This plate covers one outer face of a pocket-tool handle and gives the palm something to press on. We need 100,000 a year, plus as many of the opposite hand.

Measure from the front pivot axis: x to the rear pivot, y to the palm, z from the handle's middle plane.

The handle wall is hardened steel, z = 4.63 to 5.84. Its palm edge at y = 8.5 has four dovetail notches at x = 21, 40, 56 and 72, 1.21 mm deep, 4 mm wide at the edge and 4.5 at the bottom. A stop flange occupies the palm side up to x = 13.3. Folded blades lie up to z = 8.42, and the thumb must reach a slot at x = 10 to 33, y = -7 to -2.

The rear pivot is a 4.95 mm barrel at (90, 0.5); a spacer holds your plate's inner face at z = 8.88. On one handle a sheet part and its washers take the spacer's place. This part swings round the pivot, up to z = 7.35 within 8 mm of the axis. Farther out it widens to z = 10.1, and when it is folded these wide sides lie below y = -4.4, from x = 59 to 79. Open, it stops against the end of your palm flange at x = 89.7. The palm presses with 150 N toward -y at x = 62. Outdoor use.

The wall is hard, so the plate must be the piece that gives when the two are joined. I use 304 stainless, 1.21 mm thick, and leave it soft. It is blanked, flanged, trimmed and pierced.

The palm flange stands on the wall. Four tabs, 3.9 mm wide as pierced, enter the notches and are staked: they fill the dovetails and spread to 5.4 mm heads inside the wall. Even if one tab took all 150 N, the bearing would be 150 / (4.5 x 1.21) = 28 MPa.

The plate's inner face clears the blades by 0.46 mm. Along the thumb slot its edge stays back at y = 1.6, so the slot is open to the thumb. It starts at x = 13.5, just behind the stop flange. From x = 55 to 84 its lower edge stays at y = -2.6, which clears the wide sides of the folded swinging part by 1.8 mm.

Round the rear pivot a curved lip of 8 mm radius closes the heel. It ends at z = 7.75, so the swinging part passes 0.4 mm beneath. The pivot hole is a plain punched 5.1 mm. Four windows pierce the face.

The part in CadQuery (millimetres):

```python
"""Side plate A."""

import cadquery as cq

SHEET = 1.21
SHORT_T = 1.9
WASHER_T = 0.3
SPACER_T = 3.04
STACK, SIDE_PLAY = 2 * SHORT_T + 2.5 * WASHER_T, 0.15  # half the height of what lies between the handle's two walls, and its whole play there
INNER = STACK + SIDE_PLAY / 2
WALL = INNER + SHEET
BLADE = WALL + WASHER_T
PLATE = WALL + SPACER_T
FACE = PLATE + SHEET
LOOSE_BORE = 5.1
HALF_W = 8.5
REAR = (90, 0.5)
PALM = HALF_W - SHEET
STOP_END = 13.3
TAB_X, TAB_W, TAB_FLARE, TAB_HEAD = (21, 40, 56, 72), 4, 0.25, (5.4, 0.25)  # side plate tabs, staked in dovetails of the wall
DOVETAILS = [[(x + TAB_W / 2, HALF_W), (x + TAB_W / 2 + TAB_FLARE, PALM), (x - TAB_W / 2 - TAB_FLARE, PALM), (x - TAB_W / 2, HALF_W)] for x in TAB_X]
LIP_R, LIP_ARC, LIP_FOOT, PLATE_X = HALF_W - REAR[1], (-3, 75), BLADE + SHEET + 0.4, STOP_END + 0.2  # the swinging part passes under the lip
PLATE_LINE = [(PLATE_X, PALM - SHEET), (PLATE_X, 5, 1.5), (20.5, 1.6, 4), (52.5, 1.6, 1.2), (55, -2.6, 1.5), (84.3, -2.6, 1.2), (87.3, -7.9, 3), (96.8, -7.9, 5), (96.8, -1.3, 0.6),
              (94.9, -1.3, 0.6), (94.9, 0.3), (93.8, 4.1), (91.4, 5.7), (89.7, 5.4, 0.5), (89.7, PALM - SHEET)]
PLATE_WINDOWS = [[(57, -0.4, 0.8), (64.7, -0.4, 1.2), (67.5, 4.4, 0.4), (54.2, 4.4, 0.4)],
                 [(67.6, -0.4, 0.4), (77.8, -0.4, 1.2), (80.7, 4.3, 0.4), (70.6, 4.3, 1.2)],
                 [(81.3, -0.6, 0.6), (84.1, -0.6, 0.6), (84.1, 2.1, 0.6), (81.3, 2.1, 0.6)],
                 [(88.6, -5.9, 1.2), (94.3, -5.9, 1.8), (94.3, -3.5, 0.5), (87.2, -3.5, 0.4)]]


def rounded(corners):
    """A face through the corners, with their radii."""
    points = [c[:2] for c in corners]
    face = cq.Sketch().polygon(points + points[:1])
    for x, y, radius in (c for c in corners if len(c) == 3):
        face = face.reset().vertices(cq.selectors.NearestToPointSelector((x, y, 0))).fillet(radius)
    return face.reset()


def plate_rim(out, foot):
    """The section of the palm flange or of the heel lip."""
    bend = out - 2 * SHEET
    rim = rounded([(bend - 1, PLATE), (out - SHEET, PLATE, SHEET), (out - SHEET, INNER), (out, INNER), (out, FACE, 2 * SHEET), (bend - 1, FACE)])
    # trim the leg off below the foot
    return rim.push([(out, foot - 2 * SHEET)]).rect(4 * SHEET, 4 * SHEET, mode="s").reset()


staked = True

# pressed by itself so that it can have its curved heel lip, and staked to the handle wall
plate = cq.Workplane("XY", origin=(0, 0, PLATE)).placeSketch(rounded(PLATE_LINE)).extrude(SHEET)
flange = (
    cq.Workplane("YZ", origin=(PLATE_X, 0, 0))
    .placeSketch(plate_rim(HALF_W, WALL))
    .extrude(PLATE_LINE[-1][0] - PLATE_X)
)
lip = (
    cq.Workplane("XZ", origin=(*REAR, 0))
    .placeSketch(plate_rim(LIP_R, LIP_FOOT))
    .revolve(LIP_ARC[1] - LIP_ARC[0], (0, 0, 0), (0, 1, 0))
    .rotate((*REAR, 0), (*REAR, 1), LIP_ARC[0])
)
plate = plate.union(flange).union(lip)

for window in PLATE_WINDOWS:
    plate = plate.cut(cq.Workplane("XY", origin=(0, 0, PLATE)).placeSketch(rounded(window)).extrude(SHEET))
plate = plate.cut(cq.Workplane("XY", origin=(*REAR, PLATE)).circle(LOOSE_BORE / 2).extrude(SHEET))

for x, dovetail in zip(TAB_X, DOVETAILS):
    if staked:
        plate = plate.union(cq.Workplane("XY", origin=(0, 0, INNER)).polyline(dovetail).close().extrude(SHEET))
    width, height = TAB_HEAD if staked else (TAB_W - 0.1, (SHEET * (TAB_W + TAB_FLARE) + TAB_HEAD[0] * TAB_HEAD[1]) / (TAB_W - 0.1))
    top = INNER if staked else WALL
    plate = plate.union(
        cq.Workplane("XY", origin=(x, PALM, top - height)).box(width, SHEET, height, centered=(True, False, False))
    )

result = plate
```
